Please design the spring that carries the rider's weight at the kingpin of a skateboard truck and pushes the steering back to straight. It stands on a 9.53 mm pin between two flat-floored metal seats, each 25.4 mm across. The datum is the floor of the hanger's seat, which is 1.75 mm deep with a 0.8 mm corner radius. A 16.6 mm hole in that floor gives the pin room to sway. The baseplate's seat floor is 13 mm away and 2 mm deep.

The hanger's seat rocks up to 19 degrees each way. When the rider loosens the nut fully, the 13 mm grows by about 0.8 mm, and the part must still be squeezed. A landing adds 1,100 N along the pin. It works outdoors, wet and gritty. 100,000 a year.

Rocking by 19 degrees while carrying load calls for an elastic solid rather than a steel coil. I use polyurethane of 88 Shore A, cast and cured in a shut mould.

It is a barrel, 25 mm across over its whole height, which fills the seats with 0.2 mm to spare a side. With a 9.7 mm bore the section is 417 mm², so the landing adds 1,100 / 417 = 2.6 MPa. At the hanger's end it bears only on the ring between the 16.6 mm hole and its own chamfer, 23.4 mm across. That is 214 mm², so there the landing adds 1,100 / 214 = 5.1 MPa.

The free height is 14 mm. That gives 1 mm of squeeze in the 13 mm space, and about 0.2 mm is left when the nut is fully loosened, so the hanger has no play when straight. Between the seats the side stands free, with room to bulge.

The end in the hanger has a 0.8 mm chamfer to clear that seat's corner radius. The other has 0.5 mm.

CAD program (FreeCAD, mm):

```python
"""Lower bushing."""

import FreeCAD as App
import Part
from FreeCAD import Vector

SEAT_CORNER = 0.8
BUSHING_D, BUSHING_BORE = 25, 9.7
LOWER_H, LOWER_CHAMFER = 13, 0.5  # a barrel, as it sits
PRELOAD = 1  # it is this much taller than it sits, so that it stays squeezed when the nut is loosened

r_out, r_in = BUSHING_D / 2, BUSHING_BORE / 2
height = LOWER_H + PRELOAD

profile = Part.makePolygon([
    Vector(r_in, 0, 0),
    Vector(r_out - SEAT_CORNER, 0, 0),
    Vector(r_out, 0, SEAT_CORNER),
    Vector(r_out, 0, height - LOWER_CHAMFER),
    Vector(r_out - LOWER_CHAMFER, 0, height),
    Vector(r_in, 0, height),
    Vector(r_in, 0, 0),
])
result = Part.Face(profile).revolve(Vector(0, 0, 0), Vector(0, 0, 1), 360)
Part.show(result)
```
